Two voltage regulator chips on a server board give off 2 W each and need a shared heat sink, 50,000 a year. They are 6 x 6 mm, stand 4.7 mm either side of a centre point in a line across the airflow, and carry soft pads whose tops are 1.5 mm above the board. Air passes at about 3 m/s, and the sink is held by two 2.09 mm knurled pins, 12.8 mm either side of the same point, pressed into it from below.

The chips stand in a row across the air, so the sink is a narrow bar across the air with its fins along it. It is 30 mm long, 7 mm wide and 11 mm high, in 6063 aluminium. It is a 7 mm slice of an extruded profile.

Eight fins of 0.9 mm at 2.75 mm pitch leave open gaps of 1.85 mm. They cover the middle 20 mm, above both chips. The ends stay flat as ears, each with a 2.0 mm hole for its pin. The 2.5 mm base spreads the heat and gives the pins their grip.

The surface, without the underside, is about 1,470 mm². At roughly 80 W/m²K, 4 W warms the sink by 4 / (80 × 0.00147) = 34 K above the air, an estimate to be tested.

The model, in CadQuery:

```python
"""Cross-finned sink. The origin is the centre point between the chips, on the sink's underside, 1.5 mm above the board; the air flows along x."""

import cadquery as cq

SINK_PIN_D = 2
SMALL_SINK_L = 30
SINK_W = 7
SINK_BASE = 2.5
SINK_H = 11
SINK_EAR = 2.2
FIN = 0.9
FIN_PITCH = 2.75
CROSS_FINS = 8

length = SMALL_SINK_L
fins = CROSS_FINS

base = (
    cq.Workplane("XY")
    .box(SINK_W, length, SINK_BASE, centered=(True, True, False))
    .faces(">Z")
    .workplane(origin=(0, 0, SINK_BASE))
    .pushPoints([(0, s * (length / 2 - SINK_EAR)) for s in (1, -1)])
    .hole(SINK_PIN_D)
)

comb = (
    cq.Workplane("XY")
    .rarray(1, FIN_PITCH, 1, fins)
    .rect(SINK_W, FIN)
    .extrude(SINK_H)
)

result = base.union(comb)
```
